This is the fixed mouth of a sink-hung food grinder: scraps pass down it and the machine hangs from its foot. It drops through an 89 to 90 mm hole in a sink 0.8 to 12 mm thick, onto a foam gasket 110 mm across that squeezes to 2.5 mm. A 1.5 mm washer and a nut 18 mm high clamp from below. A 0.5 mm stainless cap will cover the visible top and be rolled under its edge. Near the foot, a rubber ring with a 5 mm high inner bead must be held and sealed; round it sits a turning hanger with an 83.6 mm bore, which has to slide up for fitting. The load is 250 N, down or up, in hot water and detergent. Thirty thousand are made each year.

The steel cap gives the looks, so the body can be moulded in PP with 30% glass, thread included.

The thread is 85.2 mm across, which clears an 89 mm hole. At 3 mm pitch it has just over eight full turns, enough for thin and thick sinks. The shoulder is 113 mm across and covers the gasket.

At the foot a groove from 4.5 to 9.5 mm, 2 mm deep, takes the rubber's bead. It leaves 1.7 mm of wall, the thinnest place, but 250 N over that 409 mm² ring is only 0.6 MPa. The plain tube above the groove is 82.4 mm across, so the hanger slides up it.

Two slides part across the thread and groove. Their seam stops above the lowest 4.5 mm, so the rubber seals on a smooth lip. The gate lies on a 0.7 mm flat in the rim, where the cap hides it. The bore tapers from 76 to 74.9 mm for the core.

The part in FreeCAD (millimetres):

```python
"""Sink flange."""

from math import copysign, sin, tan

import FreeCAD as App
import Part
from FreeCAD import Vector

GATE_FLAT = 0.7  # a flat so deep sinks a gate's vestige where another piece covers it
FLANGE_R, TUBE_R, BORE_R, SHOULDER_Z, FLANGE_H = 56.5, 41.2, 38, 62, 64.5
THREAD_R, THREAD_ROOT, PITCH, THREAD_Z, THREAD_TURNS = 42.6, 41.3, 3, 29.5, 9
GROOVE_R, GROOVE_Z = 39.2, (4.5, 9.5)  # holds the cushion, which seals on the seamless lip below it
TRIM_T = 0.5
TRIM = [(FLANGE_R + TRIM_T, -4.4), (FLANGE_R + TRIM_T, -0.3, 1.5), (BORE_R - TRIM_T, TRIM_T, 5), (BORE_R - TRIM_T, -8.5)]


def section(*corners):
    """A closed profile; a third number rounds that corner."""
    points = [Vector(c[0], 0, c[1]) for c in corners]
    bends = []
    for corner, before, point, after in zip(corners, points[-1:] + points[:-1], points, points[1:] + points[:1]):
        if len(corner) > 2:
            radius = corner[2]
            u, v = (before - point).normalize(), (after - point).normalize()
            half = u.getAngle(v) / 2
            middle = point + (u + v).normalize() * (radius / sin(half) - radius)
            bends.append((point + u * (radius / tan(half)), middle, point + v * (radius / tan(half))))
        else:
            bends.append((point,))
    edges = []
    for bend, following in zip(bends, bends[1:] + bends[:1]):
        if len(bend) > 1:
            edges.append(Part.Arc(*bend).toShape())
        edges.append(Part.LineSegment(bend[-1], following[0]).toShape())
    return Part.Face(Part.Wire(edges))


def inner(corners, wall):
    """The other side of a wall that lies to the left of an open profile."""
    points = [Vector(c[0], c[1], 0) for c in corners]
    ways = [(b - a).normalize() for a, b in zip(points, points[1:])]
    moved = []
    for corner, point, u, v in zip(corners, points, ways[:1] + ways, ways + ways[-1:]):
        point = point + Vector(0, 0, wall).cross(u + v) * (1 / (1 + u.dot(v)))
        moved.append((point.x, point.y, *[max(r - wall * copysign(1, u.cross(v).z), 0.5) for r in corner[2:]]))
    return moved


low, high = GROOVE_Z
seat = [(r, FLANGE_H + z, *corner) for r, z, *corner in inner(TRIM, TRIM_T)]
profile = section((BORE_R - 0.55, 0), (TUBE_R - 0.1, 0, 0.5), (TUBE_R, low), (GROOVE_R, low + 0.3), (GROOVE_R, high), (TUBE_R, high + 0.3), (TUBE_R, THREAD_Z + 1.6),
                  (THREAD_R, THREAD_Z + 2), (THREAD_R, SHOULDER_Z - 4), (THREAD_R + 0.1, SHOULDER_Z), (FLANGE_R, SHOULDER_Z), *seat[1:])
flange = profile.revolve(Vector(0, 0, 0), Vector(0, 0, 1), 360)

gate = Part.makeBox(10, 3 * FLANGE_R, 3 * FLANGE_R, Vector(FLANGE_R - GATE_FLAT, -1.5 * FLANGE_R, -1.5 * FLANGE_R))
flange = flange.cut(gate)

# one turn of the thread, along a right-hand helix that starts on +x
helix = Part.makeHelix(PITCH, PITCH, THREAD_R)
tooth = Part.makePolygon([
    Vector(THREAD_ROOT, 0, -0.4),
    Vector(THREAD_R + 0.2, 0, -1.25),
    Vector(THREAD_R + 0.2, 0, 1.25),
    Vector(THREAD_ROOT, 0, 0.4),
    Vector(THREAD_ROOT, 0, -0.4),
])
groove = Part.Wire(helix.Edges).makePipeShell([tooth], True, True)
for turn in range(THREAD_TURNS):
    flange = flange.cut(groove.translated(Vector(0, 0, THREAD_Z + turn * PITCH)))

result = flange
Part.show(result)
```
